Two SC plugs must plug in and release as one. Your piece holds their sliding grips from above and the sides; a separate floor closes it from below. The datum is the adapter's latch plane, x negative toward the cord, and z = 0 at the plugs' axes. Places along x are given with the grips pulled back; once the plugs are latched, grips, clip and floor sit 2.0 mm further forward.

The grips are 8.89 x 7.29 mm, 12.7 apart, and each needs 0.15 mm of sideways float a side. On top each has pads 4.0 mm wide and 0.5 high, from x = -10.6 to -12.5 and -19.5 to -21.6.

The floor is 21.89 mm wide, from x = -10.5 to -23.0 and z = -3.75 to -5.1. Its side barbs stand out 0.4 mm, with crests at -4.4 to -4.5. Its central tongue is 1.4 mm wide, 9.9 long and 1.5 high.

Fingers pull the pair with up to 40 N. Neighbouring pairs sit every 30 mm. V-0; 400,000 a year.

Stiffness matters here, and the walls bend only enough to pass 0.4 mm barbs, so I choose PBT-GF30 V0. It is injection-moulded, with two slides that meet in the pockets.

The block is 25.6 mm wide, 10.2 high and 12.5 long, which leaves 4.4 mm to the next pair. Its pockets are 9.19 x 7.49 mm: 0.15 mm of play a side and 0.1 above.

In the 1.36 mm roof, grooves from each end clear the pads. The solid roof left between them, 6.7 mm long, lies in the 7.0 mm gap between the pads and carries push and pull.

The side walls are about 1.85 mm thick and carry the seat for the floor's barbs. The 3.5 mm wall between the pockets is cored out from below, 1.6 mm wide, which avoids a thick lump and takes the tongue. Seven shallow grooves on top and sides give the fingers hold, with plain fields for the polarity marks.

The model, in CadQuery:

```python
"""Duplex clip."""

from math import radians, tan
import cadquery as cq

DRAFT = 0.5
SLOPE = tan(radians(DRAFT))
PLAY = 0.1  # a side, between mouldings
PITCH = 12.7  # IEC 61754-4 duplex
GRIP_W = 8.89
GRIP_H = 7.29
PAD_H = 0.5
WAIST_FRONT = -12.5
WAIST_REAR = -19.5
PAD_W = {1: 4.0, -1: 3.0}  # above and below, so that the clip shuts flush only on plugs that lie key up
CLIP_W, CLIP_H, CLIP_L, CLIP_FRONT, CLIP_EDGE = 25.6, 10.2, 12.5, -10.5, 0.6
CLIP_MIDDLE, CLIP_END = CLIP_FRONT - CLIP_L / 2, CLIP_FRONT - CLIP_L
GROOVES, GROOVE_PITCH, GROOVE_W, GROOVE_DEPTH = 7, 0.7, 0.3, 0.2
BAND_L = (GROOVES - 1) * GROOVE_PITCH + GROOVE_W
FIELD_W, SLOT_W, RECESS_W, RECESS_L = 4.2, 1.4, 4.4, 2.6
CLIP_WALL, HOLLOW_W, CLIP_PLAY = 1.2, 1.6, 0.15  # the play lets each plug find its port
POCKET_W, POCKET_H = GRIP_W + 2 * CLIP_PLAY, GRIP_H + 2 * PLAY
CLIP_ENDS = [(CLIP_FRONT, WAIST_FRONT - CLIP_PLAY), (CLIP_END, WAIST_REAR + CLIP_PLAY)]  # each end, and the catch's face toward it
FLOOR_W, BARB, BARB_LAND, BARB_CREST = PITCH + POCKET_W, 0.4, 0.2, 0.1


def across(x, toward=1):
    """The plane square to the plug's axis at x, facing the front (1) or the rear (-1)."""
    return cq.Plane(origin=(x, 0, 0), xDir=(0, toward, 0), normal=(toward, 0, 0))


def flare(profile, start, end):
    """A profile drawn out along the plug's axis, widening by the draft."""
    length = abs(end - start)
    mouth = profile.offset2D(SLOPE * length, "intersection")[0].translate(cq.Vector(0, 0, length))
    solid = cq.Solid.makeLoft([profile, mouth], True)
    return cq.Workplane(obj=solid.moved(across(start, 1 if end > start else -1).location))


def room_profile():
    """Both pockets and the floor's seat. Each edge of the floor is a barb with a ramp both ways, the steeper on its way out."""
    land = BARB_LAND - CLIP_H / 2
    half = [
        (FLOOR_W / 2, -CLIP_H / 2),
        (FLOOR_W / 2, land),
        (FLOOR_W / 2 + BARB, land + BARB),
        (FLOOR_W / 2 + BARB, land + BARB + BARB_CREST),
        (FLOOR_W / 2, -POCKET_H / 2),
        (FLOOR_W / 2, POCKET_H / 2),
        ((PITCH - POCKET_W) / 2, POCKET_H / 2),
        ((PITCH - POCKET_W) / 2, -POCKET_H / 2),
    ]
    points = half + [(-x, y) for x, y in reversed(half)]
    wire = cq.Wire.makePolygon([cq.Vector(x, y, 0) for x, y in points], close=True)
    return wire.fillet2D(0.4, [v for v in wire.Vertices() if v.Y > 0])


def pad_groove(side, y, end, catch):
    """Room for one grip's pad, above or below, from one end of the clip as far as the catch."""
    wire = cq.Workplane("XY").center(y, side * POCKET_H / 2).rect(PAD_W[side] + 2 * CLIP_PLAY, 2 * PAD_H).val()
    return flare(wire.fillet2D(0.15, wire.Vertices()), catch, end)


def clip_hollow():
    """The dividing wall is cored out from below."""
    section = cq.Sketch().rect(CLIP_L - 2 * CLIP_WALL, HOLLOW_W).vertices().fillet(0.4)
    return (
        cq.Workplane("XY", origin=(CLIP_MIDDLE, 0, -CLIP_H / 2))
        .placeSketch(section)
        .extrude(CLIP_H - CLIP_WALL, taper=DRAFT)
    )


side = CLIP_W / 2 - SLOPE * CLIP_H / 2
section = [
    (CLIP_W / 2, 0),
    (side, CLIP_H / 2 - CLIP_EDGE),
    (side - CLIP_EDGE, CLIP_H / 2),
    (CLIP_EDGE - side, CLIP_H / 2),
    (-side, CLIP_H / 2 - CLIP_EDGE),
    (-CLIP_W / 2, 0),
    (-side, CLIP_EDGE - CLIP_H / 2),
    (CLIP_EDGE - side, -CLIP_H / 2),
    (side - CLIP_EDGE, -CLIP_H / 2),
    (side, CLIP_EDGE - CLIP_H / 2),
]
clip = cq.Workplane(across(CLIP_END)).polyline(section).close().extrude(CLIP_L)

# ribbed band on top and sides
core = (
    cq.Workplane("YZ")
    .polyline(section)
    .close()
    .offset2D(-GROOVE_DEPTH, "intersection")
    .extrude(GROOVE_W / 2, both=True)
)
underside = cq.Workplane("XY", origin=(0, 0, -CLIP_H)).box(
    GROOVE_W, CLIP_W - 3 * CLIP_EDGE, CLIP_H, centered=(True, True, False)
)
groove = (
    cq.Workplane("YZ")
    .polyline(section)
    .close()
    .extrude(GROOVE_W / 2, both=True)
    .cut(core)
    .cut(underside)
)
for i in range(GROOVES):
    clip = clip.cut(groove.translate((CLIP_MIDDLE + (i - GROOVES // 2) * GROOVE_PITCH, 0, 0)))

# plain fields for the polarity marks, and the recess at the rear edge
fields = (
    cq.Workplane("XY", origin=(0, 0, CLIP_H / 2))
    .pushPoints([(CLIP_MIDDLE, -PITCH / 2), (CLIP_MIDDLE, PITCH / 2)])
    .rect(BAND_L, FIELD_W)
    .extrude(-GROOVE_DEPTH)
)
recess = (
    cq.Workplane("XY", origin=(CLIP_END + RECESS_L / 2, 0, CLIP_H / 2))
    .rect(RECESS_L, RECESS_W)
    .extrude(-GROOVE_DEPTH)
)
clip = clip.cut(fields).cut(recess)

# slot in the dividing wall
slot = (
    cq.Workplane("XY", origin=(CLIP_MIDDLE, 0, 0))
    .rect(BAND_L - 2 * GROOVE_W, SLOT_W)
    .workplane(offset=CLIP_H / 2)
    .rect(BAND_L - 2 * GROOVE_W + SLOPE * CLIP_H, SLOT_W + SLOPE * CLIP_H)
    .loft(ruled=True)
)
clip = clip.cut(slot).cut(clip_hollow())

for end, catch in CLIP_ENDS:
    clip = clip.cut(flare(room_profile(), CLIP_MIDDLE, end))
    for y in (-PITCH / 2, PITCH / 2):
        clip = clip.cut(pad_groove(1, y, end, catch))

result = clip
```
